Two upright slot profiles stand 140 mm apart, face to face. Between them we need a cross-piece that carries a sloping chute for workpieces.

Datum: midway between the posts, on the cross-piece's axis.

- Each post has a vertical T-slot in its inner face, 5.5 deep, open at the top during assembly. Its mouth is 6.2 wide, between lips 1.5 thick. M3 screws come through each post at 3.5 above and below the axis, and reach about 11 mm past the slot's floor.
- The chute's flat underside slopes down to the front at 30 degrees. Its M4 countersunk screws are at -31 and +41 along the axis, square to the slope.

The worst load is a hand pressing down with 100 N on the chute's front edge, 63 mm ahead of the axis. The slope must not give way under it. Quantity: 150 a year.

The hand load is mostly twist: 100 x 63 = 6.3 N m, about 3.2 N m at each post. Two M3 screws 7 mm apart should not have to hold that by friction, so the ends are keyed.

The bar is 12.7 mm square 6061-T6, set at the chute's slope so that its upper face is the seat. Each end has a tenon 6.1 wide and 5.2 long, milled at 30 degrees to the bar's faces, so it stands upright in the post's 6.2 mm slot. Its flanks are about 13 mm tall and pass the twist straight to the slot's lips. The tenon stops 0.3 short of the slot's floor, so the shoulders, 140 apart, seat on the posts.

Soft jaws hold the bar at the slope for milling. Each end then gets two M3 threads, 12 deep, one above the other. Two M4 threads go right through the bar for the chute.

The twist gives about 7 MPa in the square bar and, counted as solid, 26 MPa in the tenons.

The model, in build123d:

```python
"""Chute bar, drawn with its seat level: x runs to the right, seen from the front, and z is square to the slope. In place it is turned 30 degrees about x, so that its front (-y) dips."""

import math
from build123d import *

SIDES = (-1, 1)
PITCH = {3: 0.5, 4: 0.7, 5: 0.8, 6: 1}
CELL = 20
CHUTE_X, SLOPE = 25, 30
LANE_PITCH = 36
POST_XS = (-60, 100)
CHUTE_BAR = 12.7
CHUTE_BAR_PITCH = 7
CHUTE_BAR_TAP = 12
TENON_W, TENON_L = 6.1, 5.2
CHUTE_BAR_L = POST_XS[1] - POST_XS[0] - CELL
CHUTE_BAR_X = sum(POST_XS) / 2


def blind_tap(mouth, along, d, depth):
    """A blind thread at its major diameter, with the tap drill running on below it."""
    core, inward = d - PITCH[d], Plane(mouth, z_dir=along)
    drilled = depth + 2 * PITCH[d]
    revolve(inward * turned([(0, 0), (d / 2, 0), (d / 2, depth), (core / 2, depth), (core / 2, drilled), (0, drilled + 0.3 * core)]), Axis(mouth, along), mode=Mode.SUBTRACT)


def outline(corners, holes=()):
    """A face through corners (x, y) or (x, y, radius), less other outlines and circles (x, y, d)."""
    area = sum(a[0] * b[1] - a[1] * b[0] for a, b in zip(corners, corners[1:] + corners[:1]))
    with BuildSketch() as sketch:
        Polygon(*[c[:2] for c in (corners if area > 0 else corners[::-1])], align=None)
        for radius in {c[2] for c in corners if len(c) > 2}:
            fillet([v for v in sketch.vertices() if any(c[2:] == (radius,) and math.dist(c[:2], (v.X, v.Y)) < 1e-6 for c in corners)], radius)
        for hole in holes:
            if isinstance(hole, list):
                add(outline(hole), mode=Mode.SUBTRACT)
            else:
                with Locations(hole[:2]):
                    Circle(hole[2] / 2, mode=Mode.SUBTRACT)
    return sketch.sketch


def turned(corners):
    """Half a section (r, z), ready to revolve about z."""
    return Plane.XZ * outline(corners)


def span(length, middle=0):
    return middle - length / 2, middle + length / 2


def grid(x, y):
    return [(i * x, j * y) for i in SIDES for j in SIDES]


CHUTE_BAR_ENDS = [(v * math.sin(math.radians(SLOPE)), v * math.cos(math.radians(SLOPE))) for v in span(CHUTE_BAR_PITCH)]
CHUTE_BAR_HOLES = [CHUTE_X - CHUTE_BAR_X + side * LANE_PITCH for side in SIDES]
CHUTE_BAR_STOCK = CHUTE_BAR_L + 2 * TENON_L

with BuildPart() as bar:
    Box(CHUTE_BAR_STOCK, CHUTE_BAR, CHUTE_BAR)
    with Locations(Rot(-SLOPE, 0, 0)):
        with Locations(*grid((CHUTE_BAR_L + TENON_L) / 2, (TENON_W + CHUTE_BAR) / 2)):
            Box(TENON_L, CHUTE_BAR, 2 * CHUTE_BAR, mode=Mode.SUBTRACT)
    with Locations(*[(x, 0) for x in CHUTE_BAR_HOLES]):
        Hole(2)
    for side in SIDES:
        for y, z in CHUTE_BAR_ENDS:
            blind_tap((side * CHUTE_BAR_STOCK / 2, y, z), (-side, 0, 0), 3, CHUTE_BAR_TAP)

result = bar.part
```
